This case closes one end of a robot vacuum's brush tunnel and holds the brush roller's drive; positions are from the roller's axis and the tunnel's end face. The tunnel is an arch of 20.3 mm inner and 22.3 mm outer radius, open below, with its front foot 9.9 mm and its rear foot 6.2 mm under the axis, and with screw bosses 18.2 mm to each side and 20 mm up. The roller's 6 mm journal runs in a 686 bearing (13 × 5 mm). The roller begins 2.5 mm inside the tunnel, and its end has a recess 17.6 mm wide and 3.2 mm deep. In there a felt washer 1 mm thick hugs the journal and keeps hair from the bearing. A 2 mm pin 10 mm above carries a gear and a 38-tooth pulley, 25.7 mm over its flange; the motor, 27.7 mm in diameter with a 10 mm boss and M2.5 screws 16 mm apart, sits 37.8 mm above, over the tunnel. A 3 mm wide belt joins them and must be tensioned. Outward there is room for 18 mm, but only for 15.8 mm at the chassis floor, 7.3 to 9.8 mm above the axis (16.9 mm at the pin), and for 14 mm at the roller's guard, from 2.6 mm below the axis downward. Upward there is room for 54 mm. Peak roller torque is 0.11 N m, among hair and dust. We need 100,000 a year.

Bearing, pin and motor must keep their distances under belt pull and motor heat, so one moulding carries all three. I choose PA6 with 30 % glass for stiffness and low creep.

A 2 mm plate closes the arch and takes the tunnel's screws. From it a wall about 1.5 mm thick rises to 11.6 mm round pulleys and gear, with about 0.7 mm of clearance at the roller's gear and 1 mm at the large pulley. Three ears take a cover's screws, so hair stays out.

- **Bearing:** a boss reaches 4.2 mm into the tunnel, and so 1.7 mm into the roller's recess, with 0.6 mm of clearance round it. The seat is 12.93 mm for a press fit, and a lip behind it stops the bearing. The felt washer is glued to the boss's end.
- **Pin:** a blind hole 3 mm deep holds its inner end. Its outer end must enter a seat in the cover, by 3.4 mm.
- **Motor:** its boss and screws pass through slots that allow 0.4 mm of shift up and down, which sets the belt's tension without a separate tensioner.

Gear force at peak is 110 / 7 = 16 N, close beside the plate. The belt adds 110 × 12 / 28 / 12.1 = 4 N and its tension, 7 mm out from the plate. With the pin held at both ends, the seats bend little. The mould parts in the plate.

The part in build123d (millimetres):

```python
"""Drive case. Closes the tunnel's left end and holds motor, belt and gears; about the roller's axis.

z = 0 is the tunnel's end face. z runs outward, y up and x to the robot's rear.
"""

import math
from build123d import *

FAR = 200  # beyond everything
DRAFT, DEEP_DRAFT = 1.0, 0.6
INNER_WALL = 2.0
PILOT = 2.3
CLEAR = 3.2
SMALL_PILOT = 1.75
SMALL_BOSS = 5.2
GEAR_PIN = 2.0
ROLLER = (10.0, 19.2)
TUNNEL = 20.3
TRAY_Z = 9.3
TRAY_REAR_Z = 13.0
CASE_SCREWS = ((-18.2, 20.0), (18.2, 20.0))
ROLLER_STAGE = (0.5, 12, 28)
PULLEYS = (12, 38)
BELT_PITCH = 2.0
BELT_TEETH = 54
BELT_SETTING = 0.4
DRIVE_DEEP = 11.6
DRIVE_COVER = 1.6
DRIVE_EARS = ((-15.2, 30.0), (15.2, 30.0), (16.6, 6.0))
ROLLER_MOTOR_HOLES = 16.0
ROLLER_MOTOR_BOSS = 10.0
IDLER_PIN_Z = -1.0
OPENING_X1 = 33.0


def polar(radius, angle, centre=(0, 0)):
    return centre[0] + radius * math.cos(math.radians(angle)), centre[1] + radius * math.sin(math.radians(angle))


def pitch_distance(stage):
    return stage[0] * (stage[1] + stage[2]) / 2


def belt_span():
    """Distance of the pulleys' axes for the belt's length."""
    small, large = (n * BELT_PITCH / math.pi for n in PULLEYS)
    free = BELT_TEETH * BELT_PITCH - math.pi * (small + large) / 2
    return (free + math.sqrt(free ** 2 - 2 * (large - small) ** 2)) / 4


IDLER = (0, pitch_distance(ROLLER_STAGE))
ROLLER_MOTOR = (0, IDLER[1] + belt_span())


def outline(*corners):
    """A polygon; a third number rounds that corner."""
    if sum(a[0] * b[1] - a[1] * b[0] for a, b in zip(corners, corners[1:] + corners[:1])) < 0:
        corners = corners[::-1]
    face = Face(Wire.make_polygon([corner[:2] for corner in corners]))
    for x, y, radius in (corner for corner in corners if len(corner) == 3 and corner[2]):
        face = face.fillet_2d(radius, [face.vertices().sort_by_distance((x, y, 0))[0]])
    return face


def rect(x0, x1, y0, y1, radius=0):
    return outline((x0, y0, radius), (x1, y0, radius), (x1, y1, radius), (x0, y1, radius))


def disc(d, at=(0, 0)):
    return Face(Wire.make_circle(d / 2, Plane((*at, 0))))


def discs(d, points):
    return [disc(d, at) for at in points]


def wrapped(*circles):
    """The outline of a band drawn anticlockwise round circles (centre, radius)."""
    pairs = list(zip(circles, circles[1:] + circles[:1]))
    normals = [math.degrees(math.atan2(b[1] - a[1], b[0] - a[0]) - math.acos((ra - rb) / math.dist(a, b))) for (a, ra), (b, rb) in pairs]
    edges = []
    for ((a, ra), (b, rb)), normal, following in zip(pairs, normals, normals[1:] + normals[:1]):
        sweep = (following - normal) % 360
        edges += [Edge.make_line(polar(ra, normal, a), polar(rb, normal, b)),
                  Edge.make_three_point_arc(*(polar(rb, normal + sweep * part, b) for part in (0, 0.5, 1)))]
    return Face(Wire(edges))


def slot(a, b, d):
    return wrapped((a, d / 2), (b, d / 2))


def listed(shapes):
    return [one for shape in shapes for one in listed(shape)] if isinstance(shapes, (list, tuple)) else [shapes]


def prism(sketch, z0, z1, draft=DRAFT):
    """The sketch at z0, extruded to z1; its sides lean in toward z1 by the draft."""
    bodies = []
    for face in (face for one in listed(sketch) for face in one.faces()):
        body = Solid.extrude(Pos(0, 0, z0) * face, (0, 0, z1 - z0))
        sides = [side for side in body.faces() if abs(side.normal_at().Z) < 0.5]
        bodies.append(body.draft(sides, Plane((0, 0, z0), z_dir=(0, 0, z1 - z0)), draft) if draft else body)
    return bodies[0] if len(bodies) == 1 else bodies


def turned(*corners, at=(0, 0)):
    """A profile in (radius, z), revolved about the upright through `at`."""
    return Pos(*at) * Solid.revolve(Plane.XZ * outline(*corners), 360, Axis.Z)


def join(*bodies):
    add(listed(bodies))


def cut(*bodies):
    add(listed(bodies), mode=Mode.SUBTRACT)


def pad(sketch, z0, z1, draft=DRAFT):
    join(prism(sketch, z0, z1, draft))


def pocket(sketch, z0, z1, draft=DRAFT):
    cut(prism(sketch, z0, z1, draft))


def pilots(points, z0, z1, d=PILOT):
    """Cored holes for tapping screws that enter at z0, with a lead-in."""
    way, taper = math.copysign(1, z1 - z0), abs(z1 - z0) * math.tan(math.radians(DEEP_DRAFT))
    return [turned((0, z0), (d / 2 + 0.3, z0), (d / 2, z0 + way * 0.3), (d / 2 - taper, z1), (0, z1), at=at) for at in points]


def arch(radius, at=ROLLER):
    """The tunnel's section, open downward."""
    x, z = at
    foot, flare = z - ROLLER[1] + TRAY_Z, (ROLLER[1] - TRAY_Z) * math.tan(math.radians(DRAFT))
    corners = [(x - radius, z), (x - radius - flare, foot), (x + radius + flare, foot), (x + radius, z)]
    return Face(Wire([*(Edge.make_line(a, b) for a, b in zip(corners, corners[1:])), Edge.make_three_point_arc(corners[-1], (x, z + radius), corners[0])]))


def drive_case_plan(inset=0):
    return wrapped(((0, 0), 9.7 - inset), (IDLER, 15.4 - inset), (ROLLER_MOTOR, 12.7 - inset), (IDLER, 15.4 - inset))


def drive_case_rim():
    return drive_case_plan() + discs(SMALL_BOSS + 0.2, DRIVE_EARS)


motor_screws = [polar(ROLLER_MOTOR_HOLES / 2, turn, ROLLER_MOTOR) for turn in (0, 180)]
setting = lambda at, d: slot((at[0], at[1] - BELT_SETTING), (at[0], at[1] + BELT_SETTING), d)  # the motor is shifted to tighten the belt
end_wall = arch(TUNNEL + INNER_WALL, (0, 0)) - rect(OPENING_X1 - 3.5 - ROLLER[0], FAR, -FAR, TRAY_REAR_Z - ROLLER[1])
with BuildPart() as case:
    pad(end_wall + drive_case_rim() + [slot(at, (at[0] * 0.8, at[1] - 8), 7) for at in CASE_SCREWS], 0, INNER_WALL, 0)
    pad(drive_case_rim(), INNER_WALL, DRIVE_DEEP)
    pocket(drive_case_plan(DRIVE_COVER - 0.1), DRIVE_DEEP, INNER_WALL)
    join(prism(disc(16.4), 0, -4.2), prism(disc(4.6, IDLER), 0, IDLER_PIN_Z - 1, 0))
    cut(turned((0, -3), (6.465, -3), (6.465, 1.6), (6.9, INNER_WALL), (0, INNER_WALL)), prism(disc(10.5), -4.2, -3, 0),  # seat of a 686 bearing
        prism([setting(ROLLER_MOTOR, ROLLER_MOTOR_BOSS + 0.1), *(setting(at, 2.8) for at in motor_screws), *discs(CLEAR, CASE_SCREWS)], 0, INNER_WALL, 0),
        prism(disc(GEAR_PIN - 0.02, IDLER), IDLER_PIN_Z, INNER_WALL, 0),
        pilots(DRIVE_EARS, DRIVE_DEEP, 3, SMALL_PILOT))

result = case.part
```
